This part is the front of a small planing boat and the first thing to hit a pontoon. The boat weighs 0.33 kg and may do up to 5 m/s. The part also holds the reserve air: at least 125 cm³ must stay dry if the stern floods.

The datum is the seam, with heights from the keel plane. The bow ends 114 mm ahead of the seam. At the seam its outside must meet the stern's skin at keel (0, 1), chine (42, 15.5), sheer (52.5, 35), knuckle (37.5, 48.5) and ridge (0, 55.9) mm. The deck's two flats aim at 56.3 mm, and an arc 7.5 mm wide rounds them off. A spigot reaches 12 mm into it, with its outer face 1.75 mm inside the skin, and a 1 mm lid closes the spigot's end. The joint is made once and must be watertight. Fresh water, sun, 30 a year.

The bow carries on the stern's keel, chine, sheer and knuckle lines and draws them together into a narrow tip, with the bottom rising so that it rides over waves. A shape curved like this would need a mould if it were laminated or cast. At 30 a year I print it in PLA, standing on its open end, where the seam gives it a flat, wide foot and the sides close in above it.

The wall is 1.5 mm. That leaves 0.25 mm round the spigot for epoxy, along 12 mm of overlap.

At full speed the boat carries ½ x 0.33 x 5² = 4 J. I therefore stop the hollow 12 mm short of the tip, so that the nose is a filled block and not a thin shell. Whether it survives a hit at full speed is to be tested. The room behind it holds about 175 cm³ by estimate.

CAD program (FreeCAD, mm):

```python
"""Bow. x points aft from 0 at the boat's transom, so the seam lies at -186 and the tip at -300; z is up from the keel plane."""

import math
import FreeCAD as App
import Part
from FreeCAD import Vector

HULL_LENGTH = 300
WALL = 1.5
SEAM_X = -186
SHEER_Z = 35
LINES = [
    (-HULL_LENGTH, 33.5, 1.5, 34, 2.5, 1.5, 36, 36.5),
    (-294, 29, 9, 31.5, 13, 8, 38, 39.5),
    (-280, 22, 18.5, 27, 25.5, 16.5, 41.5, 44),
    (-255, 13.5, 29, 22.5, 38.5, 26, 45.5, 49.5),
    (-220, 6, 37.5, 18, 48, 33.5, 48, 54),
    (SEAM_X, 1, 42, 15.5, 52.5, 37.5, 48.5, 56.3),
    (-140, -3, 45, 13.5, 54.7, 41, 47.5, 57),
    (-70, -4.5, 45.5, 12.5, 54.7, 43.5, 44, 54.3),
    (0, -4.5, 44.5, 12, 53.5, 45, 39.5, 49),
]
RIDGE_ROUND = 0.1  # share of the deck's width that the ridge's arc takes
BOW_ROOM_X = -288
FRAMES = 20


def station(x):
    """The hull's offsets at x, on fair curves through LINES."""
    knots = [math.sqrt(row[0] + HULL_LENGTH + 1) for row in LINES]
    u = math.sqrt(x + HULL_LENGTH + 1)
    k = min(max(sum(knot <= u for knot in knots) - 1, 0), len(knots) - 2)
    steps = [b - a for a, b in zip(knots, knots[1:])]
    t, offsets = (u - knots[k]) / steps[k], []
    for column in list(zip(*LINES))[1:]:
        rates = [(b - a) / h for a, b, h in zip(column, column[1:], steps)]
        slopes = [(p * j + q * h) / (h + j) for p, q, h, j in zip(rates, rates[1:], steps, steps[1:])]
        slopes = [2 * rates[0] - slopes[0], *slopes, 2 * rates[-1] - slopes[-1] if rates[-1] else 0]
        offsets.append((1 + 2 * t) * (1 - t) ** 2 * column[k] + t * t * (3 - 2 * t) * column[k + 1]
                       + t * (1 - t) * steps[k] * ((1 - t) * slopes[k] - t * slopes[k + 1]))
    keel, chine_y, chine_z, sheer_y, knuckle_y, knuckle_z, ridge = offsets
    return [Vector(x, 0, keel), Vector(x, chine_y, chine_z), Vector(x, sheer_y, SHEER_Z),
            Vector(x, knuckle_y, knuckle_z), Vector(x, 0, ridge)]


def frame(x, inset):
    """The hull's section at x, moved in by inset square to the skin."""
    corners, behind, panels = station(x), station(x + 0.5), []
    for a, b, c, d in zip(corners, corners[1:], behind, behind[1:]):
        way = (b - a).normalize()
        out = Vector(0, way.z, -way.y)
        flare = out.dot(c + d - a - b)
        panels.append((out, out.dot(a) - inset * math.hypot(1, flare)))
    middle, points = (Vector(0, -1, 0), 0), []
    for (m, p), (n, q) in zip([middle, *panels], [*panels, middle]):
        det = m.y * n.z - m.z * n.y
        points.append(Vector(x, (p * n.z - q * m.z) / det, (q * m.y - p * n.y) / det))
    side = [*points[:4], points[4] + (points[3] - points[4]) * RIDGE_ROUND]
    other = [Vector(x, -p.y, p.z) for p in side[:0:-1]]
    deck = side[-1] - side[-2]
    rise = side[-1].y * math.tan(math.atan2(deck.z, -deck.y) / 2)
    ridge = Part.Arc(side[-1], Vector(x, 0, side[-1].z + rise), other[0])
    return Part.Wire([*Part.makePolygon([*other, *side]).Edges, ridge.toShape()])


def skin(inset=0.0):
    """The whole hull as one solid, with the flat planing pad along its keel."""
    first = BOW_ROOM_X if inset else -HULL_LENGTH
    places = [first * (1 - (k / FRAMES) ** 1.6) for k in range(FRAMES + 1)]
    body = Part.makeLoft([frame(x, inset) for x in places], True, False, False, 8)
    return body.common(Part.makeBox(HULL_LENGTH + 2, 200, 100, Vector(-HULL_LENGTH - 1, -100, inset)))


ahead = Part.makeBox(SEAM_X + HULL_LENGTH + 1, 200, 120, Vector(-HULL_LENGTH - 1, -100, -10))
bow = skin().common(ahead).cut(skin(WALL))

result = bow
Part.show(result)
```
